A service stand for a small robot rests on four of these, 240 a year in all. Each one holds the underside of a 4 mm board 44 mm above the table, which keeps the robot's moving feet clear. The board has a 4.5 mm hole over the part's axis, countersunk for an M4 screw from above. Below goes a standard rubber pad, 17 mm in diameter and 5 mm thick, that must not come off when the stand is slid.

A robot dropped onto the stand puts about 36 N on each one. The stand is carried along with the robot, so grams count, and it stays in view on the bench.

The pad takes 5 of the 44 mm, which leaves 39 mm for the leg. I turn it from 17 mm round bar, the pad's own diameter, so the two read as one piece. The material is aluminium 6061-T6, painted white.

The top is tapped M4, 11 mm deep. An M4 x 12 countersunk screw passes the 4 mm board and grips 8 mm.

Strength asks for almost nothing here: 36 N on a ring of 148 mm² is 0.24 MPa. So a 10 mm hole, 20 mm deep, is drilled from below, which takes out about 4.5 g, nearly a fifth of the leg. Its tip ends 3 mm short of the thread's drilling, so the top stays closed. Inside the edge's 0.3 mm chamfer, a flat rim 3.2 mm wide remains for gluing on the pad, and the pad hides the hole.

The model, in OpenSCAD:

```openscad
// Stand leg.

$fn = 96;

TAP_DRILL = 3.3;
TAP_RUN_OUT = 2;
STAND_LEG_D = 17;
STAND_LEG_L = 39;
STAND_THREAD_D = 4;
STAND_THREAD_L = 11;
STAND_LEG_BORE = [10, 20];  // diameter, depth
LEAD_IN = 0.3;
eps = 0.01;

// A hole of diameter d going down from z = 0.
module hole_down(d, depth) {
    translate([0, 0, -depth])
        cylinder(d = d, h = depth + eps);
}

module tapped_hole(thread, depth) {
    hole_down(thread, depth);
    hole_down(TAP_DRILL, depth + TAP_RUN_OUT);
}

r = STAND_LEG_D / 2;
d = STAND_LEG_BORE[0];
depth = STAND_LEG_BORE[1];

difference() {
    // Turned about z from its half section (radius, z), with a lead-in at both ends.
    rotate_extrude()
        polygon([
            [d / 2, 0],
            [r - LEAD_IN, 0],
            [r, LEAD_IN],
            [r, STAND_LEG_L - LEAD_IN],
            [r - LEAD_IN, STAND_LEG_L],
            [0, STAND_LEG_L],
            [0, depth + 0.3 * d],
            [d / 2, depth]
        ]);

    translate([0, 0, STAND_LEG_L])
        tapped_hole(STAND_THREAD_D, STAND_THREAD_L);
}
```
